A dust-proof linear axis needs its upper body closed along each side, leaving a slot in the middle for the carriage; that takes 1,200 covers a year. Heights are from the body's underside, widths from its centreline. The cover stands on a base wall whose top is 38.5 high and whose outer face is 60 out, with a rib 2 wide and 3.5 tall on it, centred 56.7 out. Plates close both ends, 1,160 apart. Inside, the carriage sweeps 52 out up to a height of 51, and 43.5 out up to 55; its neck, 21 out, rises through the slot. The table passes above at 62.5. A steel band 62 wide and 0.15 thick lies over the slot, held down by a magnetic strip 5 × 1.5 on each cover. Dust falls on it; there is no working load beyond the band and rubbing felt.

A constant section 1.16 m long, 1,200 times a year, is an extrusion: 6063-T6, sawn, milled to 1,159.8 and anodised. Both ends are machined alike, so one profile turned round serves both sides.

Its foot has a groove with 0.3 mm of play on each side of the rib, so it drops on from above and dust has no straight way in. The roof is 2.4 thick, and 3.3 where the band lies. The roof ends 23.5 from the centreline, 2.5 clear of the neck, and its lip is 56.8 high, 1.8 above the carriage.

The band lies in a recess 0.4 deep, below the felt's main track. A groove 1.5 deep and 5.4 wide takes the magnetic strip flush. Two open screw ports run the whole length inside the wall, at heights 46 and 55. They come free with the die, and only their ends are tapped M3, for screws through the end plates.

The part in FreeCAD (millimetres):

```python
"""Side cover."""

from math import cos, radians, sin, sqrt, tan
import FreeCAD as App
import Part
from FreeCAD import Vector

BODY_L, BODY_W, BODY_H, BODY_CHAMFER = 1160, 120, 60.5, 2
SIDE = BODY_W / 2
SEAM_Z, DIE_RADIUS = 38.5, 0.4
COVER_FLUTE = (50.7, 55.2, 0.8)
RECESS_W, RECESS_Z = 70, 60.1
WALL_Y = 53.2
RIB_Y = 56.7
RIB_T = 2
RIB_TOP = 42
RIB_PLAY = 0.3
COVER_L, COVER_WALL, SLOT_W, LIP_Z = BODY_L - 0.2, 2.4, 47, 56.8
PORT_Y = 55
PORT_Z = (46, 55)
PORT_BOSS = 3.2
PORT_MOUTH = 60
MAGNET_Y = 27.8
MAGNET_T = 1.5
MAGNET_GROOVE = 5.4
END_THREAD = 13
PITCH = {3: 0.5, 4: 0.7, 5: 0.8, 6: 1}


def flute(z0, z1, deep):
    return [(SIDE, z0), (SIDE - deep, z0 + deep), (SIDE - deep, z1 - deep), (SIDE, z1)]


def seam_groove():
    """The groove in the side cover's foot, from its inner side outward."""
    return [(RIB_Y - s * (RIB_T / 2 + RIB_PLAY), z) for s in (1, -1) for z in (SEAM_Z, RIB_TOP + RIB_PLAY)[::s]]


def port_mouth(wall_y, z):
    """The mouth of a screw port in the wall at wall_y, from the top down, by way of the port's centre."""
    half = (PORT_Y - wall_y) * tan(radians(PORT_MOUTH / 2))
    return [(wall_y, z + half), (PORT_Y, z), (wall_y, z - half)]


def round_corner(before, corner, after):
    """Start, middle and end of the arc that rounds a corner."""
    u, v = (before - corner).normalize(), (after - corner).normalize()
    half = u.getAngle(v) / 2
    reach = DIE_RADIUS / tan(half)
    middle = corner + (u + v).normalize() * (DIE_RADIUS / sin(half) - DIE_RADIUS)
    return corner + u * reach, middle, corner + v * reach


def port_arcs(centre):
    """The arcs of a screw port, with its two lips rounded, from the top down."""
    r, a = (3 - PITCH[3]) / 2, radians(PORT_MOUTH / 2)
    reach = sqrt((r + DIE_RADIUS) ** 2 - DIE_RADIUS ** 2)
    lips = []
    for s in (1, -1):
        on_mouth = centre + Vector(0, -cos(a), s * sin(a)) * reach
        lip = on_mouth + Vector(0, sin(a), s * cos(a)) * DIE_RADIUS
        on_port = centre + (lip - centre) * (r / (r + DIE_RADIUS))
        middle = lip + (on_mouth + on_port - lip * 2).normalize() * DIE_RADIUS
        lips.append((on_mouth, middle, on_port))
    upper, lower = lips
    return [upper, (upper[2], centre + Vector(0, r, 0), lower[2]), lower[::-1]]


def side_cover_section(x):
    ramp, roof, wall = BODY_H - RECESS_Z, BODY_H - COVER_WALL, SIDE - COVER_WALL
    magnet_out, magnet_in, magnet_z = MAGNET_Y + MAGNET_GROOVE / 2, MAGNET_Y - MAGNET_GROOVE / 2, RECESS_Z - MAGNET_T
    lower_boss, upper_boss = PORT_Z[0] + PORT_BOSS, PORT_Z[1] - PORT_BOSS
    outline = [(SIDE, SEAM_Z), *flute(*COVER_FLUTE), (SIDE, BODY_H - BODY_CHAMFER), (SIDE - BODY_CHAMFER, BODY_H),
               (RECESS_W / 2, BODY_H), (RECESS_W / 2 - ramp, RECESS_Z),
               (magnet_out, RECESS_Z), (magnet_out, magnet_z), (magnet_in, magnet_z), (magnet_in, RECESS_Z),
               (SLOT_W / 2, RECESS_Z), (SLOT_W / 2, LIP_Z), (RECESS_W / 2 - roof + LIP_Z, LIP_Z), (RECESS_W / 2, roof),
               (PORT_Y - PORT_BOSS, roof), *port_mouth(PORT_Y - PORT_BOSS, PORT_Z[1]),
               (PORT_Y - PORT_BOSS, upper_boss), (wall, upper_boss),
               (wall, lower_boss), (WALL_Y, lower_boss), *port_mouth(WALL_Y, PORT_Z[0]),
               (WALL_Y, SEAM_Z), *seam_groove()]
    ports = [(PORT_Y, z) for z in PORT_Z]  # open M3 screw ports
    points = [Vector(x, y, z) for y, z in outline]
    arcs = []
    for i, place in enumerate(outline):
        if place in ports:
            arcs += port_arcs(points[i])
        else:
            arcs.append(round_corner(points[i - 1], points[i], points[(i + 1) % len(points)]))
    edges = []
    for i, (start, middle, end) in enumerate(arcs):
        last = arcs[i - 1][2]
        if last.distanceToPoint(start) > 1e-6:
            edges.append(Part.LineSegment(last, start).toShape())
        edges.append(Part.Arc(start, middle, end).toShape())
    return Part.Face(Part.Wire(edges))


cover = side_cover_section(-COVER_L / 2).extrude(Vector(COVER_L, 0, 0))
holes = [Part.makeCylinder(3 / 2, END_THREAD, Vector(way * COVER_L / 2, PORT_Y, z), Vector(-way, 0, 0))
         for way in (-1, 1) for z in PORT_Z]
cover = cover.cut(holes).removeSplitter()

result = cover
Part.show(result)
```
